Loose, slotted floor panels cover the hopper of a wet blasting cabinet. Along the front and rear walls something must hold up their outer edges.
- Datum: the wall's inner face, at the height of the panels' underside.
- The wall is 2 mm stainless sheet, 1036 mm long between the side walls.
- The panel's edge lies 6 mm from the wall, and the panel can shift 2 mm further away.
- At the rear wall, slurry hoses pass down through the floor. Their surface comes within 40 mm of the wall.
- A panel weighs about 5 kg. A hand leaning on it puts up to 100 N on this edge, over a length of 90 mm.
- Panels are lifted out for cleaning, without tools.
- Water and glass beads run down the wall all day.
- Two per cabinet, 100 a year.

A light angle along the whole wall does the job: one leg is welded to the sheet, the other makes the shelf. I choose 30 x 30 x 3 in 304, nearly as long as the wall, so that it also stiffens the thin wall from corner to corner. It is 1034 mm long, which leaves 1 mm at each end. At the full 1036 mm it would have no play between the side walls, and a bar sawn slightly too long would hold the side wall that is fitted after it off the sheet's edge.

The shelf reaches 30 mm out. With 6 mm of gap at the wall, the panel rests on 24 mm, and on 22 when it has slid away as far as it can. So it can't drop off. The hoses at the rear still pass with 10 mm to spare; a 40 mm angle would touch them.

Strength is no problem. If the leaning hand's 100 N acts at the shelf's tip, the lever to the upright leg is 27 mm. That makes 2.7 N m on 90 x 3 mm, or 20 MPa.

The upright leg points down, so the top is flat and the panel lies flush on it. There are no screws or clips, since the panels must lift straight out.

The part in OpenSCAD (millimetres):

```openscad
// Ledge.

$fn = 96;

SHEET = 2;  // thickness of the cabinet's walls
HALF = 550;  // half the width and depth over the posts
LIP = 30;  // the walls stand this far behind the posts' faces
SHELL = HALF - LIP;
ROOM = SHELL - SHEET;
LEDGE = 30;
LEDGE_T = 3;
PLAY = 1;  // between each end and the side wall, for the saw's tolerance

// An equal angle with its heel at the origin, one leg along +x and one hanging down.
module angle_section(leg, wall) {
    polygon([[0, 0], [leg, 0], [leg, -wall], [wall, -wall], [wall, -leg], [0, -leg]]);
}

leg = LEDGE;
wall = LEDGE_T;
length = 2 * (ROOM - PLAY);

rotate([90, 0, 90])
    linear_extrude(height = length, center = true)
        angle_section(leg, wall);
```
